When a breaker is switched on, this part slides out behind a clamp's claw, so that the box can't be unclamped. The datum is the drive's axis, seen from the front; mm.

- Drive: a 9.7 bush on a 12 radius. It swings under the axis from 8.5 right, 8.5 below (OFF) to 8.5 left, 8.5 below (ON). To reset the breaker it also swings past OFF, up to a stop at 35°: 11.8 right, 2.1 below. Past ON it has 5°.
- Opposite it, on the same circle and in the same plane, runs another part's eye, 18 across.
- Guide: a slot 10.6 high and 5.6 deep front to back, 9 below the axis, from 373 to 378 left.
- The claw stands from 384.5 to 392.5 left. The part must be clear of it at OFF and behind all of it at ON.
- Trunking housing: its top is 36 below the axis.
- Loads: 1.3 kN end-on if the claw is in the way; 1.25 kN from the claw, square to the plate, at ON.
- Indoors; 1,000 a year.

The claw's push sets the tip. It acts 10.5 mm beyond the guide on a section 10 high and 5 thick: 1,250 × 10.5 / 41.7 = 315 MPa. That is close to the 355 MPa yield of S355, so mild steel would bend. The bar is laser cut from 5 mm plate and zinc plated.

From eye to tip it measures 391 mm. At OFF the tip stops 2 mm short of the claw; at ON it reaches 7 mm past it.

Between eye and tip the bar is 14 mm deep. Pinned over 381 mm, it buckles at about 2.1 kN, against 1.3 kN. A straight bar of that depth would pass the other eye by 1 mm at OFF and run 11 mm into it at the stop past OFF, so this one is cranked down near its own eye. The two eyes stay 6 mm apart. The closest point comes at that stop, where the bar passes the other eye by 2.5 mm. In mid-swing the bar still passes 3 mm above the housing.

The eye has a 10 mm bore. It dips 3.5 mm in mid-swing and rises 6.4 mm from OFF to the stop past it, which the guide's play allows. At that stop the tip still stands 1 mm through the guide.

CAD program (build123d, mm):

```python
"""Left lock bar. The origin is the eye's centre, on the rear face; as fitted, x runs left, y down and z to the front."""

from math import cos, radians, sin
from build123d import *

EDGE = 0.3  # edge break on sheets that hands meet and that are too large for the tumbler
PLATE = 5
X0 = 43
X1 = 916
BREAKER_X = 416  # the drive's axis lies on the breaker's centre line
CLAW_T = 8
CLAW_OUT = 15.5
SHAFT_X = BREAKER_X
SHAFT_Z = 131
ON = 90
SPACER_D = 10
CRANK_R = 12
CRANK_PINS = {s: (SHAFT_X - s * CRANK_R * sin(radians(ON / 2)), SHAFT_Z + s * CRANK_R * cos(radians(ON / 2))) for s in (-1, 1)}
BOLT_Z, BOLT_H, BOLT_OUT = 122, 10, CLAW_OUT - CLAW_T / 2 - 2  # at OFF the tips stand 2 short of the claws
ENDS = {-1: X0, 1: X1}


def lock_bar(side):  # x runs from its eye to its tip; it is cranked to pass the other bar's eye
    x, z = CRANK_PINS[side]
    tip, low, high = side * (ENDS[side] - x) + BOLT_OUT, side * (BOLT_Z - z) - BOLT_H / 2, side * (BOLT_Z - z) + BOLT_H / 2
    with BuildPart() as bar:
        with BuildSketch():
            Circle(9)
            Polygon((-9, 0), (9, 0), (13, 7), (40, 7), (tip - 60, low), (tip, low), (tip, high), (tip - 60, high), (tip - 80, high + 5), (40, 21), (-2, 21), (-9, 14), align=None)
            Circle(SPACER_D / 2, mode=Mode.SUBTRACT)
        extrude(amount=PLATE)
    return bar.part


edge = EDGE
sheet = lock_bar(-1)
t = PLATE
edge = edge
shortest = 5

with BuildPart() as piece:
    add(sheet)
    if edge:
        cuts = piece.faces().filter_by(lambda f: 2 * f.area < t * f.outer_wire().length)
        rims = set(cuts.edges()) & set((piece.faces() - cuts).edges())
        chamfer([e for e in piece.edges() if e in rims and not e.is_closed and e.length > shortest], edge)

result = piece.part
```
